Please design the upper of two plates that tie a hexacopter's arms and legs together. Datum is the aircraft's centre, x left, y aft.

- Six hinge forks, every 60° from the nose (-y). Each has a top face 27 mm wide, from 66 to 91 mm out, with M2.5 threads 69.5 and 85.5 mm out, ±10.25 mm across.
- Leg masts: M3 threads at (±71, 0).
- M3 studs at (±40.5, ±54.5).
- A 1.5 mm key must reach screws below at (±62, ±10) and (±80, ±10).
- Motor leads cross each hinge pivot, 81 mm out, beneath an opening in the fork's top face; they must be visible there from above.
- A 37 mm square flight controller at the centre; its nuts, on a 30.5 mm square, stand 1.6 mm above the plate's seating plane, and their studs 2 mm.

In flight each fork pushes inward with 170 N in the plate's plane. A hard landing puts 500 N sideways on a mast screw. Low mass matters. Dry, dusty outdoor use; 300 a year.

Everything this plate meets lies in one plane, so it is a flat routed sheet: 2 mm phenolic laminate, light and insulating above the electronics.

The mast screws set the thickness. 500 N on a 3 mm screw in 2 mm of sheet is 83 MPa of bearing pressure, against about 100 MPa allowed, so this joint needs a load test. At a fork, 170 N over four M2.5 screws is only 8.5 MPa.

The outline runs 91 mm out at each fork as a 33 mm wide tab. It is hollowed to 81 mm between tabs, except over the legs, where it stays straight. A 40 x 48 mm window clears the controller's nuts and gives access to it. Four slots of 41 x 9.5 mm and two triangles take out mass where no screw needs support.

Screw holes are 2.7 and 3.2 mm, and the key holes 3.2 mm. Six 4.5 mm holes, 81.5 mm out, give sight of the motor leads. Two slots of 17 x 4 mm can take a strap. Corners are rounded by 2 mm or more, which suits the router.

The part in build123d (millimetres):

```python
"""Top plate."""

from math import cos, radians, sin
from build123d import *

ARMS = range(6)  # the nose arm first, then anticlockwise from above
HEADINGS = [60 * k - 90 for k in ARMS]
PLATE_T = 2
CLEAR = {2.5: 2.7, 3: 3.2}
PLATE_R, TAB_W, WAIST_R = 91, 33, 81
WINDOW, WINDOW_R = (40, 48), 2
STRAP_SLOT, STRAP_SLOT_Y = (17, 4), 36.5
GAP_HEADINGS = (60, 120, 240, 300)
VENT, VENT_R = (41, 9.5), 57
TRIANGLE, TRIANGLE_R = ((32, 0), (58, -14.5), (58, 14.5)), 3
SIGHT_D, SIGHT_R = 4.5, 81.5
ACCESS_D = 3.2
PIVOT_R = 81
FORK_SCREWS = [(x, y) for x in (-11.5, 4.5) for y in (-10.25, 10.25)]
CLEVIS_X = 71
CLEVIS_SCREWS = [(x, y) for x in (-9, 9) for y in (-10, 10)]
KNOB_X, HANGER_Y = 40.5, 54.5


def turned(x, y, angle):
    """The point x, y turned about the origin."""
    c, s = cos(radians(angle)), sin(radians(angle))
    return x * c - y * s, x * s + y * c


FORK_HOLES = [turned(PIVOT_R + x, y, a) for a in HEADINGS for x, y in FORK_SCREWS]
CLEVIS_HOLES = [turned(CLEVIS_X + x, y, a) for a in (0, 180) for x, y in CLEVIS_SCREWS]
QUARTERS = [(1, -1), (1, 1), (-1, -1), (-1, 1)]
KNOB_HOLES = [(i * KNOB_X, j * HANGER_Y) for i, j in QUARTERS]
MAST_HOLES = [(i * CLEVIS_X, 0) for i in (1, -1)]


def plate_outline():
    """A tab at each arm, straight flanks over the legs, and a hollow between the other tabs."""
    with BuildSketch() as outline:
        with BuildLine():
            for a in HEADINGS:
                corner, following = turned(PLATE_R, TAB_W / 2, a), turned(PLATE_R, -TAB_W / 2, a + 60)
                Line(turned(PLATE_R, -TAB_W / 2, a), corner)
                if (a + 30) % 360 in GAP_HEADINGS:
                    ThreePointArc(corner, turned(WAIST_R, 0, a + 30), following)
                else:
                    Line(corner, following)
        make_face()
        fillet(outline.vertices(), WINDOW_R)
    return outline.sketch


with BuildPart() as plate:
    with BuildSketch():
        add(plate_outline())
        RectangleRounded(*WINDOW, WINDOW_R, mode=Mode.SUBTRACT)
        with Locations((0, STRAP_SLOT_Y), (0, -STRAP_SLOT_Y)):
            SlotOverall(*STRAP_SLOT, mode=Mode.SUBTRACT)
        with Locations(*[Rot(0, 0, a) * Pos(VENT_R, 0) for a in GAP_HEADINGS]):
            SlotOverall(*VENT, rotation=90, mode=Mode.SUBTRACT)
    extrude(amount=PLATE_T)
    with BuildSketch() as triangles:
        with PolarLocations(0, 2):
            Polygon(*TRIANGLE, align=None)
        fillet(triangles.vertices(), TRIANGLE_R)
    extrude(amount=PLATE_T, mode=Mode.SUBTRACT)
    with Locations(*FORK_HOLES):
        Hole(CLEAR[2.5] / 2)
    with Locations(*KNOB_HOLES, *MAST_HOLES):
        Hole(CLEAR[3] / 2)
    with Locations(*CLEVIS_HOLES):
        Hole(ACCESS_D / 2)
    with PolarLocations(SIGHT_R, len(ARMS), HEADINGS[0]):
        Hole(SIGHT_D / 2)

result = plate.part
```
